Two of these a year carry the equipment tray of a small wooden robot across its 5 mm plywood floor, 171 mm apart. Measured from the robot's centreline, screws of 3 x 16 mm come up through the floor at 40 mm to each side, and others come down through the 4 mm tray at 78 mm; strips along the walls leave 200 mm between them. The loaded tray weighs about 1 kg and may jolt at five times its weight, and screw ends and nuts reach up to 3 mm below it.

A jolt puts about 25 N on each bearer, and the floor supports it along its whole length. Strength therefore isn't the question. It has to hold wood screws and keep the tray's nuts off the floor.

Planed spruce of 15 x 15 mm does both. A tray screw enters it by 12 mm and a floor screw by 11 mm, so neither comes out on the far side. The 15 mm height leaves 12 mm free under the lowest screw ends.

It is sawn to 199 mm, which leaves 0.5 mm at each end, so it drops between the wall strips without fitting. Four 2 mm pilot holes go right through at 40 and 78 mm from the middle. They keep the narrow strip from splitting, and the part can go in either way up.

The part in CadQuery (millimetres):

```python
"""Bearer."""

import cadquery as cq

PILOT = 2
PLY = 5
HULL_W = 240
INNER_X = HULL_W / 2 - PLY
BATTEN = 15  # the bearer's height and width, and the width of the strips along the walls
BEARER_SCREW_X = 40
TRAY_SCREW_X = 78

start = BATTEN + 0.5 - INNER_X
end = INNER_X - BATTEN - 0.5
upright = [(0, s * x) for s in (1, -1) for x in (BEARER_SCREW_X, TRAY_SCREW_X)]
width = BATTEN

result = (
    cq.Workplane("XY")
    .box(BATTEN, end - start, width)
    .faces(">Z")
    .workplane(origin=(0, 0, 0))
    .pushPoints(upright)
    .hole(PILOT)
)
```
